Each steered wheel of a robot has a large gear. One small gear drives it from a motor, and an identical one turns an angle sensor. Design that small gear.

Datum: the large gear's lower face, z up.

- Large gear: 68 teeth, module 1, 20° pressure angle, z = 0 to 10 mm, at 42.5 mm between centres.
- Shaft, the same on motor and sensor: 8 mm, coming down from above and ending at z = 1 mm. A flat, 3 mm from its axis, runs from the end up to z = 17 mm.
- A ceiling lies at z = 19 mm, and the room around the shaft is at least 38 mm across.
- Motor torque: 2.7 N m lasting, 3.25 N m peak, in both directions.
- The sensor must not slip on its shaft.
- Greased, in a closed housing.
- 960 a year.

A centre distance of 42.5 mm with 68 teeth of module 1 leaves 17 teeth for this gear. At the 3.25 N m peak the tooth force is 3.25 / 0.0085 = 382 N. Over the 10 mm in mesh, with a form factor of 0.30, the root sees about 127 MPa, which suits 42CrMo4 well.

The blank is turned and reamed in one chucking, so that the hobbed teeth run true to the bore. The teeth are 11 mm wide and cover the large gear with 1 mm to spare.

Above them a hub rises to 18.5 mm, just under the ceiling. Its 14.4 mm diameter is a little under the teeth's root circle, so the hob runs out freely. An M3 set screw at 14.8 mm height clears the large gear and meets the shaft's flat. On the motor, retaining compound in the bore carries the torque too, at about 2.4 MPa.

The part in FreeCAD (millimetres):

```python
"""Pinion."""

import math
import FreeCAD as App
import Part
from FreeCAD import Vector

LEAD = 0.5
STEER_MODULE = 1
PINION_TEETH = 17
STEER_BACKLASH = 0.06
PINION_W, PINION_L, PINION_HUB, PINION_BORE, PINION_SCREW_Z = 11, 18.5, 14.4, 8, 14.8


def turned(points):
    """A turned piece about the Z axis, through corners (diameter, z)."""
    corners = [Vector(d / 2, 0, z) for d, z in points]
    section = Part.Face(Part.makePolygon(corners + corners[:1]))
    return section.revolve(Vector(0, 0, 0), Vector(0, 0, 1), 360)


def teeth(module, count, backlash):
    """The outline of a 20 degree involute gear, with a tooth on +x."""
    pitch = module * count / 2
    base, root, tip = pitch * math.cos(math.radians(20)), pitch - 1.25 * module, pitch + module
    involute = lambda r: math.tan(math.acos(min(base / r, 1))) - math.acos(min(base / r, 1))
    half = lambda r: (math.pi * module / 2 - backlash) / (2 * pitch) + involute(pitch) - involute(r)
    low = base if base > root + 0.2 * module else root

    def at(r, k, side):
        angle = k * math.tau / count + side * half(r)
        return Vector(r * math.cos(angle), r * math.sin(angle), 0)

    edges = []
    for k in range(count):
        if low > root:
            edges.append(Part.makeLine(at(root, k, -1), at(low, k, -1)))
        edges.append(Part.Arc(*(at(r, k, -1) for r in (low, pitch, tip))).toShape())
        edges.append(Part.Arc(*(at(tip, k, side) for side in (-1, 0, 1))).toShape())
        edges.append(Part.Arc(*(at(r, k, 1) for r in (tip, pitch, low))).toShape())
        if low > root:
            edges.append(Part.makeLine(at(low, k, 1), at(root, k, 1)))
        edges.append(Part.makeLine(at(root, k, 1), at(root, k + 1, -1)))
    return Part.Face(Part.Wire(edges))


AHEAD = Vector(1, 0, 0)

gear = teeth(STEER_MODULE, PINION_TEETH, STEER_BACKLASH).extrude(Vector(0, 0, PINION_W))
hub = turned([
    (0, PINION_W),
    (PINION_HUB, PINION_W),
    (PINION_HUB, PINION_L - LEAD),
    (PINION_HUB - 2 * LEAD, PINION_L),
    (0, PINION_L),
])
pinion = gear.fuse(hub).removeSplitter()

bore = Part.makeCylinder(PINION_BORE / 2, PINION_L)
countersink = Part.makeCone(PINION_BORE / 2, PINION_BORE / 2 + LEAD, LEAD, Vector(0, 0, PINION_L - LEAD))
screw = Part.makeCylinder(1.5, PINION_HUB, Vector(0, 0, PINION_SCREW_Z), AHEAD)
pinion = pinion.cut(bore).cut(countersink).cut(screw)

result = pinion.removeSplitter()
Part.show(result)
```
